A racing drone carries its battery strapped under a flat plate, and something has to stop the pack sliding sideways. Datum: the plate's underside at the craft's centre, x forward, y left.

Packs are 35 to 37 mm wide, 50 mm high and 105 mm long. They rest on pads with their upper face 4 mm below the plate. Two M3 screw positions are given, at (-17, ±7.5), with nuts already in the plate. Stay behind x = -9, since the strap passes ahead of it, and in front of x = -28, where a pad begins at -30. Pilots push the pack up from below without looking. Take 35 N sideways, ten times the pack's weight. 300 a year, and no moulds.

I make it a saddle: a 3 mm web under the plate with a fin down each side of the pack. The web leaves 1 mm free above the pack, so the pads carry it. Countersunk holes keep the screw heads out of that gap.

The fins stand 38 mm apart, for 1 to 3 mm of total play, and reach about 10 mm down the pack's sides. Near the tip they open outward by about 1 mm each, which guides the pack in.

Each fin is 4 mm thick and 14.5 mm long at the root. With 35 N acting 8.3 mm below it, the stress is 290 / 38.7 = 7.5 MPa. The web beside the fin is only 3 mm thick and works harder: the load acts 9.8 mm below its middle, which gives 343 / 21.8 = 15.8 MPa, and the pull adds 0.8, so about 17 MPa if the plate above gives no help. PETG takes that, provided the layers don't part at the root. So it is printed standing on its front edge, and the layers run round from web to fin.

The model, in CadQuery:

```python
"""Skid. Hangs from z = 0. The fins taper to their tips, and so lead the pack in."""

import cadquery as cq

Z_BOTTOM = 14  # the fins' reach below the plate, once their tips are rounded
M3_CLEAR = 3.4
M3_SINK = 6.8
SKID_BOLT = (-17, 7.5)
SKID_X, SKID_TIP, SKID_IN, SKID_FIN, SKID_T = (-24, -9.5), -14.5, 19, 4, 3  # the fins flank a pack 35 to 37 wide


def pair(x, y):
    return [(x, -y), (x, y)]


(rear, front), tip = SKID_X, -Z_BOTTOM - 1.3
half = [
    (SKID_IN, -SKID_T),
    (SKID_IN, tip + 4),
    (SKID_IN + 1.5, tip),
    (SKID_IN + SKID_FIN - 1, tip),
    (SKID_IN + SKID_FIN, -SKID_T),
    (SKID_IN + SKID_FIN, 0),
]

side = (
    cq.Workplane("XZ")
    .polyline([(rear, 0), (front, 0), (front, -10), (SKID_TIP, tip), (rear, -SKID_T)])
    .close()
    .extrude(SKID_IN + SKID_FIN, both=True)
    .edges("<Z")
    .fillet(2.5)
)

# the plate and its two fins, rounded where they meet on the inside
section = (
    cq.Workplane("YZ")
    .polyline(half + [(-y, z) for y, z in half[::-1]])
    .close()
    .extrude(rear)
    .edges("|X")
    .edges(cq.selectors.BoxSelector((rear, -SKID_IN - 1, -SKID_T - 1), (0, SKID_IN + 1, -SKID_T + 1)))
    .fillet(1)
)

underside = cq.Workplane(cq.Plane(origin=(0, 0, -SKID_T), xDir=(1, 0, 0), normal=(0, 0, -1)))
skid = (
    side.intersect(section)
    .copyWorkplane(underside)
    .pushPoints(pair(*SKID_BOLT))
    .cskHole(M3_CLEAR, M3_SINK, 90)
)

result = skid
```
